- Backbone of a flying paste extruder. Datum: the feed screw's axis, y to the rear, z up.
- Drive plate: rear face at y = -149, M3 screws at x = ±27, z = 4.5 and 15.5.
- Cartridge: 50 mm outside, 47 mm bore, open end at y = 15, reaching rearward.
- Crosshead: x = ±26, z = -26 to 14; must stop at y = 11. A 44.4 mm piston runs ahead of it.
- Four 4 mm tie rods on a 42 mm square.
- Two 10 mm rails at x = ±30, z = 26.5, to be bonded; their hangers begin at y = ±61 and reach down to z = 19.
- Battery plate: top at z = -42.5, M3 at (±22, ±50); a screw head stands up at (0, -60).
- Two end switches, 23 x 9 x 5 mm, on the left at y = -129 and 11, z = -8, adjustable by 3 mm each way.
- Room: x = ±44, z up to 34.5.
- Load: 1,200 N on the stop if a switch fails.
- Two a year.

So many neighbours in three directions would take several milled pieces and their joints. One print in PA12 holds them all in register.

Two cheeks, 3 mm thick and 55 mm apart inside, run from the drive plate to y = 61 and leave the crosshead 1.5 mm on each side. Two frames, 9 mm thick, tie them together round the cartridge. The front frame begins at y = 11 and is the crosshead's stop. Its bore is 48.4 mm up to y = 15, which lets the piston through, and 50.4 mm behind, so the cartridge's end meets a narrow ledge.

If a switch fails, 1,200 N pulls on the cheeks. Beside their front windows about 120 mm² is left, so the mean stress is 10 MPa. The pull runs along z = 0, below the four inserts at the drive plate, and pries the plate about the pads' upper edge at z = 19.5. With the load on each insert in proportion to its distance from that edge, 1,200 x 19.5 = 2 x (15² + 4²) x 48.6, so each lower insert holds about 730 N and each upper one 190 N, which is to be tested.

Lugs at y = ±56 mm take the rails in 10.3 mm bores, with room for adhesive. The switch seats are 29 mm long, so each switch can slide 6 mm.

The part in FreeCAD (millimetres):

```python
"""Holder. Bonded to the rails, it seats the cartridge and carries the drive and the battery plate; the origin is on the screw's axis."""

import math
import FreeCAD as App
import Part
from FreeCAD import Vector

M4_CLEAR = 4.5
M3_INSERT, M3_INSERT_L = 4, 5
BOND = 0.3
SLIP = 0.4
LEAD_IN = 0.5
PLATE = 1.5
ACCESS_D = 7
Z_SCREW = 307
STROKE = 116
OVERTRAVEL = 2
Y_BULKHEAD = -149
ROD_PITCH = 42
STOP_L = 20
CROSSHEAD_T = 20
Y_CARTRIDGE = 15
CARTRIDGE_D = 50
CARTRIDGE_BORE = 47
Y_HOME = Y_BULKHEAD + STOP_L + CROSSHEAD_T  # rear face of the crosshead, drawn back
RAIL_D = 10
RAIL_PITCH = 60
RAIL_RING = 15
Z_RAIL = 333.5
HOLDER_HALF, HOLDER_INSIDE, HOLDER_WALL, HOLDER_TOP, HOLDER_NECK, HOLDER_NOSE = 61, 27.5, 3, 20, 18.5, -15
HOLDER_CHEEK, HOLDER_SCREWS, HOLDER_PAD = (-84, -20), (54, 11, 0, 10), (8, 19)  # screws: pitch across and up, middle
HOLDER_WINDOWS, HOLDER_WINDOW_DROP = ((-28, 50, 14), (36, 24, 14)), 28  # y, length, height
HOLDER_RING_Y = Y_HOME + STROKE + 2 * OVERTRAVEL  # the crosshead's rear stop
HOLDER_RING_T, HOLDER_RING_TOP, LUG_W = 9, 28, 10
HOLDER_FEET, HOLDER_FOOT = (44, 100), (22, 8)
REED, REED_SEAT, REED_DROP = (23, 9, 5), 0.6, 8
REED_TRIP, REED_SLIDE = 12, 6  # the magnet opens a switch from this far off; each is slid in its seat to set it
Z_CARRIER = 263
Z_TRAY = Z_CARRIER + PLATE
POST_R = 60
POST_ANGLES = (30, 150, 270)


def polar(radius, angle):
    return radius * math.cos(math.radians(angle)), radius * math.sin(math.radians(angle))


def corners(width, height, x=0, y=0):
    """The four places of a rectangular pattern about x, y."""
    return [(x + i * width / 2, y + j * height / 2) for i in (-1, 1) for j in (-1, 1)]


def barrel(d, start, end, x=0, z=0):
    """A round boss or bore from start to end along y."""
    base, along = Vector(x, start, z), Vector(0, 1, 0)
    return Part.makeCylinder(d / 2, end - start, base, along).rotated(base, along, 90)  # seam at the bottom


def block(x, y, z):
    """A pad or pocket between two values each of x, y and z."""
    return Part.makeBox(abs(x[1] - x[0]), abs(y[1] - y[0]), abs(z[1] - z[0]), Vector(min(x), min(y), min(z)))


def span(size, middle=0):
    return middle - size / 2, middle + size / 2


def lead_in(d, x, y, z):
    """The chamfer at the mouth of a bore that runs back from y."""
    return Part.makeCone(d / 2 + LEAD_IN, d / 2, LEAD_IN, Vector(x, y, z), Vector(0, -1, 0))


def window(y, z, length, height):
    """A slot through the side wall, of this overall length."""
    r = height / 2
    s = length / 2 - r

    def at(dy, dz):
        return Vector(HOLDER_INSIDE, y + dy, z + dz)

    wire = Part.Wire([
        Part.LineSegment(at(-s, -r), at(s, -r)).toShape(),
        Part.Arc(at(s, -r), at(s + r, 0), at(s, r)).toShape(),
        Part.LineSegment(at(s, r), at(-s, r)).toShape(),
        Part.Arc(at(-s, r), at(-s - r, 0), at(-s, -r)).toShape(),
    ])
    return Part.Face(wire).extrude(Vector(HOLDER_WALL, 0, 0))


ROD_HOLES = corners(ROD_PITCH, ROD_PITCH)
POST_HOLES = [polar(POST_R, angle) for angle in POST_ANGLES]
REED_Y = span(STROKE + 2 * REED_TRIP, (Y_HOME + HOLDER_RING_Y - CROSSHEAD_T) / 2)

floor, outside, rail = Z_TRAY - Z_SCREW, HOLDER_INSIDE + HOLDER_WALL, Z_RAIL - Z_SCREW

outline = [(Y_BULKHEAD, HOLDER_NOSE), HOLDER_CHEEK, (-HOLDER_HALF, floor), (HOLDER_HALF, floor), (HOLDER_HALF, HOLDER_TOP),
           (-HOLDER_HALF, HOLDER_TOP), (-HOLDER_HALF, HOLDER_NECK), (Y_BULKHEAD, HOLDER_NECK)]
points = [Vector(HOLDER_INSIDE, y, z) for y, z in outline]
wall = Part.Face(Part.makePolygon(points + points[:1])).extrude(Vector(HOLDER_WALL, 0, 0))
windows = [window(sum(REED_Y) / 2 - HOLDER_WINDOWS[0][1], HOLDER_WINDOWS[0][2] / 2, *HOLDER_WINDOWS[0][1:])]
for y, length, height in HOLDER_WINDOWS:
    for z in (-HOLDER_WINDOW_DROP, height / 2):
        windows.append(window(y, z, length, height))
wall = wall.cut(windows)

parts = [block(span(HOLDER_PAD[0], HOLDER_SCREWS[0] / 2), (Y_BULKHEAD, Y_BULKHEAD + HOLDER_PAD[0]), span(HOLDER_PAD[1], HOLDER_SCREWS[3]))]
for side in (-1, 1):
    parts.append(barrel(RAIL_RING, *span(LUG_W, side * (HOLDER_HALF - LUG_W / 2)), RAIL_PITCH / 2, rail))
wall = wall.fuse(parts).removeSplitter()

parts = [wall.mirror(Vector(0, 0, 0), Vector(1, 0, 0))]
for y in (HOLDER_RING_Y, HOLDER_HALF - HOLDER_RING_T):  # two frames round the cartridge
    parts.append(block(span(2 * outside), (y, y + HOLDER_RING_T), (floor, HOLDER_TOP)))
    parts.append(block(span(2 * HOLDER_INSIDE - RAIL_D / 2), (y, y + HOLDER_RING_T), (HOLDER_TOP, HOLDER_RING_TOP)))
for side in (-1, 1):
    parts.append(block(span(2 * outside), (side * HOLDER_HALF, side * (HOLDER_HALF - HOLDER_FOOT[0] + 6)), (floor, floor + HOLDER_FOOT[1])))
holder = wall.fuse(parts).removeSplitter()

bores = [
    barrel(CARTRIDGE_BORE + 2 * LEAD_IN + 0.4, HOLDER_RING_Y, Y_CARTRIDGE),
    barrel(CARTRIDGE_D + SLIP, Y_CARTRIDGE, HOLDER_HALF),
]
mouths = [lead_in(CARTRIDGE_D + SLIP, 0, y, 0) for y in (HOLDER_RING_Y + HOLDER_RING_T, HOLDER_HALF)]
for x, z in ROD_HOLES:
    bores.append(barrel(M4_CLEAR, 0, HOLDER_HALF, x, z))
for x in span(RAIL_PITCH):
    bores.append(barrel(RAIL_D + BOND, *span(2 * HOLDER_HALF), x, rail))
    mouths.append(lead_in(RAIL_D + BOND, x, HOLDER_HALF, rail))
for x, z in corners(*HOLDER_SCREWS):
    bores.append(barrel(M3_INSERT, Y_BULKHEAD, Y_BULKHEAD + M3_INSERT_L + 1.5, x, z))
for x, y in corners(*HOLDER_FEET):
    bores.append(Part.makeCylinder(M3_INSERT / 2, M3_INSERT_L + 1.5, Vector(x, y, floor)))
post = Vector(*POST_HOLES[2], floor)
access = Part.makeCylinder(ACCESS_D / 2, HOLDER_FOOT[1], post)
bores.append(access.rotated(post, Vector(0, 0, 1), -90))  # room for the screw head that stands up from the battery plate
holder = holder.cut(bores).cut(mouths)

seats = []
for y in REED_Y:  # seats of the end switches
    seats.append(block((-outside, REED_SEAT - outside), span(REED[0] + REED_SLIDE, y), span(REED[1] + SLIP, -REED_DROP)))
holder = holder.cut(seats)

result = holder.removeSplitter()
Part.show(result)
```
